Six of these join a switchboard's busbars to the sprung jaws into which a circuit breaker plugs.

Distances are from the front face of the insulating wall's 7 mm floor, through which the terminal passes.
- Slot in the wall: 60.4 by 15.4 mm.
- Jaw, ahead of the floor: eight fingers above and eight below, made for a 15 mm blade. They touch it 3.5 to 5.8 mm ahead, and their springs press 27 to 34 mm ahead. With the breaker out, the jaw must stay open. The breaker's own blade comes to 46.5 mm ahead.
- A heel block, 60 wide and 20 high, is joined to the top face from 7 to 19 mm behind, and holds the terminal to the wall.
- Busbar: 60 mm wide, with 13.5 mm holes 44 and 84 mm behind, the last one 20 mm from the terminal's end.
- 1250 A continuously; 50 kA for one second. The peak pushes sideways with 19 kN per metre. It pushes up or down with as much, since the same pole's other terminal lies 115 mm above or below and carries the current back.
- 120,000 a year.

The jaw, the slot and the busbar all suit one section, so the terminal is a straight length of 60 by 15 mm copper bar, sawn and drilled. Its heel is a separate block, which saves milling an L from thick copper. Silver plating keeps the contact faces conductive.

The bar is 145 mm long. Its front end reaches 41 mm ahead of the wall's floor, beyond the point where the springs press. An empty jaw therefore rests on the bar and can't tip shut, and 5.5 mm still remain to the breaker's blade. Short bevels, 1.5 mm deep, lead the fingers on at assembly.

The full section carries 1250 / 900 = 1.4 A/mm². Beside a hole 698 mm² remain, or 1.8 A/mm². There 50 kA for one second is 72 A/mm², which warms the copper by roughly 30 K.

The fault's sideways push acts on the bar's 60 mm width. Over the 85 mm behind the heel it gives 69 N·m on 9,000 mm³, only 8 MPa. The push up or down acts on the 15 mm thickness: the same 69 N·m on 2,250 mm³, or 31 MPa. Together that is 39 MPa at most, still below the 50 MPa or so at which even soft copper yields.

The model, in build123d:

```python
"""Rear terminal. The origin is the middle of its front end, 41 mm ahead of the wall's floor; y runs to the rear, and z up."""

import math
from build123d import *

CUT = Mode.SUBTRACT
BAR_W = 60
BAR_T = 15
BAR_LEAD = 1.5
TERMINAL_Y = (306, 451)  # front and rear end as they lie in the whole product, where the front face of the wall's floor is at 347


def face_of(edges):
    face = Face(Wire(edges))
    return Sketch([face if face.normal_at().Z > 0 else -face])


def outline(*corners):
    """A closed outline through corners (u, v) or (u, v, radius)."""
    ends = []
    for k, corner in enumerate(corners):
        before, here, after = (Vector(*corners[(k + i) % len(corners)][:2]) for i in (-1, 0, 1))
        if len(corner) < 3 or not corner[2]:
            ends.append((here, None, here))
            continue
        a, b = (before - here).normalized(), (after - here).normalized()
        half = math.radians(a.get_angle(b)) / 2
        run = corner[2] / math.tan(half)
        ends.append((here + a * run, here + (a + b).normalized() * corner[2] * (1 / math.sin(half) - 1), here + b * run))
    edges = []
    for (start, middle, end), (following, _, _) in zip(ends, ends[1:] + ends[:1]):
        if middle is not None:
            edges.append(Edge.make_three_point_arc(start, middle, end))
        if (following - end).length > 1e-6:
            edges.append(Edge.make_line(end, following))
    return face_of(edges)


def discs(diameter, *centres):
    return Sketch([Face(Wire.make_circle(diameter / 2, Plane((*c[:2], 0)))) for c in centres])


def pad(plane, sketch, amount, mode, draft, blend, corners):
    way = plane.z_dir * math.copysign(1, amount)
    faces = [face if amount > 0 else -face for face in (plane * sketch).faces()]
    prisms = extrude(Sketch(faces), abs(amount), dir=way, mode=Mode.PRIVATE if draft or blend else mode).solids()
    if draft:
        prisms = [prism.draft([face for face in prism.faces() if abs(face.normal_at().dot(way)) < 0.5], Plane(plane.origin, z_dir=way), draft) for prism in prisms]
    if corners:
        prisms = [prism.fillet(corners, [edge for edge in prism.edges() if abs((edge % 0.5).dot(way)) > 0.5]) for prism in prisms]
    if blend:
        prisms = [prism.fillet(blend, prism.faces().sort_by(Axis(plane.origin, way))[-1].edges()) for prism in prisms]
    if draft or blend:
        add(prisms, mode=mode)


def along_x(sketch, start, end, mode=Mode.ADD, draft=0, blend=0, corners=0):
    """Extrudes a sketch in (y, z); with draft it narrows toward the end. corners rounds the drafted edges, and blend those at the end."""
    pad(Plane.YZ.offset(start), sketch, end - start, mode, draft, blend, corners)


def along_z(sketch, start, end, mode=Mode.ADD, draft=0, blend=0, corners=0):
    """Extrudes a sketch in (x, y)."""
    pad(Plane.XY.offset(start), sketch, end - start, mode, draft, blend, corners)


def bar_section(length, nose):
    """A bar seen from the side, with a lead-in for the jaw at the end that lies at nose."""
    tail, back = length - nose, nose + math.copysign(BAR_LEAD / math.tan(math.radians(30)), length / 2 - nose)
    return outline((tail, -BAR_T / 2), (back, -BAR_T / 2), (nose, BAR_LEAD - BAR_T / 2), (nose, BAR_T / 2 - BAR_LEAD), (back, BAR_T / 2), (tail, BAR_T / 2))


length = TERMINAL_Y[1] - TERMINAL_Y[0]
with BuildPart() as terminal:
    along_x(bar_section(length, 0), -BAR_W / 2, BAR_W / 2)
    along_z(discs(13.5, (0, length - 20), (0, length - 60)), -BAR_T, BAR_T, CUT)  # bar end 60, DIN 43673

result = terminal.part
```
